Below four of a drone's motors a spray nozzle hangs on a tube of 14 mm outside diameter, and this part holds that tube upright under a flat metal cover. The cover offers two M3 threads 33 mm apart, centred on the tube's axis, and a flat gasket of 43 mm diameter lies between. The tip is 202 mm below the gasket, where a knock of 20 N from the side gives 4 N m at the joint. Hose and liquid run outside the tube, but spray chemicals and rinsing water wet everything. Production needs 4,000 a year.

A knock, not the nozzle's weight, sets the strength. Glass-filled nylon is stiff enough, does not corrode, and at 4,000 a year is moulded ready to use.

A round flange, 42 mm across and 4 mm thick, spreads the 4 N m over the gasket. Below it a 26 mm collar narrows to a 20 mm sleeve, which leaves room for the heads of the M3 screws at 16.5 mm.

The tube is bonded into a socket 28 mm deep, twice its own diameter, so a sideways knock loads the adhesive lightly. The socket widens slightly toward its mouth for draft, and the adhesive fills the difference.

Above the socket the part is cored from the top, which keeps the walls near 3 mm and avoids sinks. A 2.5 mm web closes the core from the tube. Where the collar meets the sleeve, the knock causes under 6 MPa.

The part in CadQuery (millimetres):

```python
"""Nozzle mount. Hangs from z = 0; the drop tube is bonded into its sleeve."""

import cadquery as cq

CLEAR = {3: 3.4, 4: 4.5, 5: 5.5, 6: 6.6}
MOUNT_FLANGE = (42, 4)
MOUNT_COLLAR = (26, 15)
MOUNT_SLEEVE = (20, 61)
MOUNT_SEAT = 28
MOUNT_SCREW_X = 16.5
DROP_D = 14

MOUNT_SCREWS = [(-MOUNT_SCREW_X, 0), (MOUNT_SCREW_X, 0)]

(flange, t), (collar, neck), (sleeve, length), r = MOUNT_FLANGE, MOUNT_COLLAR, MOUNT_SLEEVE, DROP_D / 2 + 0.1
floor = MOUNT_SEAT - length
seat = [(r + 0.85, -length), (r + 0.26, 0.6 - length), (r, floor)]
profile = [
    (collar / 2 - 3, 0),
    (flange / 2, 0),
    (flange / 2 - 0.2, -t),
    (collar / 2, -t),
    (collar / 2 - 0.3, 3 - neck),
    (sleeve / 2 + 0.5, -neck),
    (sleeve / 2, -length),
    *seat,
    (0, floor),
    (0, floor + 2.5),
    (sleeve / 2 - 2.9, floor + 2.5),
    (sleeve / 2 - 2.6, 1.5 - neck),
    (collar / 2 - 3.2, 4.5 - neck),
]

body = cq.Workplane("XZ").polyline(profile).close().revolve(360, (0, 0, 0), (0, 1, 0))
screws = cq.Workplane("XY").pushPoints(MOUNT_SCREWS).circle(CLEAR[3] / 2).extrude(-t)

result = body.cut(screws)
```
